- The foot in which the swinging arm of a control panel stands and turns, on top of a machine.
- Datum: the machine's top face, cast iron 60 mm thick, with a 40 mm hole for the cables that come down inside the arm.
- The arm is a tube of 60.3 x 4 mm, upright at its foot.
- After the arm is in place, a grooved pin of 16 x 70 mm, about 16.4 mm over its grooves, is driven through it, 60 mm above the datum. It then stands out 11 mm on one side. The pin must be removable.
- The arm turns by hand through 90° and no further, and must not lift out.
- Arm and panel weigh about 30 kg and hang over with 260 N m.
- Indoors, seldom moved.
- 30 a year.

The overhang wants a deep socket. I make it 115 mm deep and 80 mm outside, bored 0.3 mm wider than the tube, which turns in it as in a plain bearing. For a tube of true size that is 60.6 mm, as the program has it. But 60.3 mm tube is sold to ±1%, so it may measure 60.9 mm and not go into such a bore. So the foot of each tube is measured first, where it is widest, and its pivot is bored to suit, to between 60.0 and 61.2 mm. The two are marked as a pair. The tube's end rests on a floor 15 mm thick, and a 44 mm hole there lets the cables through.

The floor widens to a 150 mm flange with four M10 screws on a circle of 125 mm. The 260 N m pull on the most loaded one with about 1.2 kN.

The pin does the rest. It runs in a slot 17 mm high that spans a quarter turn. The slot's ends stop the arm, and its upper edge keeps the arm from lifting. Two straight cuts at right angles make the slot, so no rotary milling is needed. An 8 mm hole opposite takes a punch to drive the pin out. The pin's free end keeps its 16.4 mm over the grooves and could jam in a slot of 16.2 mm; 17 mm leaves it 0.6 mm of play.

The body is turned from one S235 bar, which avoids a weld at the flange. It is painted outside only. The bore and the tube's foot stay bare and are greased, for paint on both would take up nearly all of the 0.3 mm between them.

CAD program (CadQuery, mm):

```python
"""Pendant pivot."""

import cadquery as cq

PENDANT_TUBE = 60.3  # true size; each pivot is bored 0.3 wider than the measured foot of its own arm
PIVOT_D = 80
PIVOT_FLOOR = 15
PIVOT_PIN_Z = 60
PIVOT_PIN_D = 16
PUNCH_HOLE = 8
PIVOT_SLOT, PIVOT_SLOT_ENDS = PIVOT_PIN_D + 1, (0.5, 50.5)  # the pin measures 16.4 over its grooves


def mid(span):
    return sum(span) / 2


def size(span):
    return abs(span[1] - span[0])


pivot = (
    cq.Workplane("XY")
    .circle(150 / 2)
    .extrude(PIVOT_FLOOR)
    .faces("<Z")
    .edges()
    .chamfer(1)
    .faces(">Z")
    .workplane()
    .circle(PIVOT_D / 2)
    .extrude(130 - PIVOT_FLOOR)
    .faces(">Z")
    .edges()
    .chamfer(1)
)
pivot = (
    pivot.faces(">Z")
    .workplane()
    .cboreHole(44, PENDANT_TUBE + 0.3, 130 - PIVOT_FLOOR)
    .faces(">Z")
    .edges(cq.selectors.RadiusNthSelector(0))
    .chamfer(1)
)

# the stop pin runs through a quarter turn in this slot
for plane, origin in (
    ("YZ", (0, -mid(PIVOT_SLOT_ENDS), PIVOT_PIN_Z)),
    ("XZ", (mid(PIVOT_SLOT_ENDS), 0, PIVOT_PIN_Z)),
):
    slot = (
        cq.Workplane(plane, origin=origin)
        .slot2D(size(PIVOT_SLOT_ENDS) + PIVOT_SLOT, PIVOT_SLOT)
        .extrude(50)
    )
    pivot = pivot.cut(slot)

# to drive the pin out
punch_hole = (
    cq.Workplane("YZ", origin=(0, 0, PIVOT_PIN_Z))
    .circle(PUNCH_HOLE / 2)
    .extrude(-PIVOT_D)
)
pivot = pivot.cut(punch_hole)

# clearance holes for four M10 screws
screw_holes = (
    cq.Workplane("XY")
    .polarArray(125 / 2, 45, 360, 4)
    .circle(11 / 2)
    .extrude(PIVOT_FLOOR)
)
result = pivot.cut(screw_holes)
```
